Please design the axle that joins a drive wheel to its last gear in a robot vacuum cleaner. Distances run outboard from the wheel's inboard face.

- Wheel hub, plastic: 0 to 11.4 mm
- Ball bearing, 5 mm bore: 12 to 17 mm
- Gear hub, plastic: 17.2 to 27.6 mm
- Ball bearing, 4 mm bore: 28 to 32 mm

Both hubs will be bored to suit your diameters and must not slip. The wheel goes on first, and the rest follows from the outboard end. A housing wall stands 1.9 mm inboard of the wheel's face.

The tyre's middle is at 8 mm and carries up to 18 N. A stalled motor gives 0.9 N·m. Floors may be wet. Yearly need: 100,000.

Since everything slides on from one end, the diameters fall in that direction: 6 mm in the wheel, 5 mm in the first bearing, 4.6 mm in the gear and 4 mm in the last bearing. Short cones lead the first bearing and the gear on. The step from 6 to 5 mm seats the first bearing, so it is a square shoulder at 12 mm; on a cone 0.4 mm long, the bearing's rounded corner would ride about 0.1 mm up. The shoulder's outer edge is just broken, by 0.1 mm, and its inner corner must be sharper than the bearing's. The wheel's bore should flare at its inboard end, to start over that edge.

This is a typical headed shape. Low-carbon steel is cold headed, knurled (not drawn) where the plastic hubs must grip, ground only at the two bearing seats and the shoulder, which heading leaves rounded, and zinc plated against damp. A head 9 mm across and 1.3 mm thick stops the wheel inboard and clears the wall by 0.6 mm.

Stresses are low. Bending at the first bearing is 18 N × 6.5 mm = 117 N·mm, or 10 MPa on 5 mm. The stall twists the 4.6 mm part with 16 × 900 / (π × 4.6³) = 47 MPa. At the shoulder it is 16 × 900 / (π × 5³) = 37 MPa; the sharp corner may about double that, which the steel still bears.

CAD program (FreeCAD, mm):

```python
"""Wheel axle. z runs outboard, and the wheel's inboard face lies at z = -17."""

import FreeCAD as App
import Part
from FreeCAD import Vector

WHEEL_FACE = -17


def turned(points):
    """Revolves a profile of (r, z) about the z axis."""
    profile = Part.makePolygon([Vector(r, 0, z) for r, z in [*points, points[0]]])
    return Part.Face(profile).revolve(Vector(0, 0, 0), Vector(0, 0, 1), 360)


AXLE_STEPS = [(6, -5), (5, 0.4), (4.6, 10.4), (4, 15)]  # diameter, and where it ends
AXLE_HEAD = (9, 1.3)
SHOULDER_EDGE = 0.1  # broken off the square shoulder that seats the first bearing


def axle_profile():
    """Half section."""
    d, t = AXLE_HEAD
    points, z = [(0, WHEEL_FACE - t), (d / 2 - 0.3, WHEEL_FACE - t), (d / 2, WHEEL_FACE - t + 0.3), (d / 2, WHEEL_FACE)], WHEEL_FACE
    for k, (d, end) in enumerate(AXLE_STEPS):
        r = d / 2
        if k:
            points += [(r, z), (r, end - 0.4)]
        else:
            points += [(r, z), (r, end - SHOULDER_EDGE), (r - SHOULDER_EDGE, end)]
        z = end
    return points + [(r - 0.3, z), (0, z)]


result = turned(axle_profile())
Part.show(result)
```
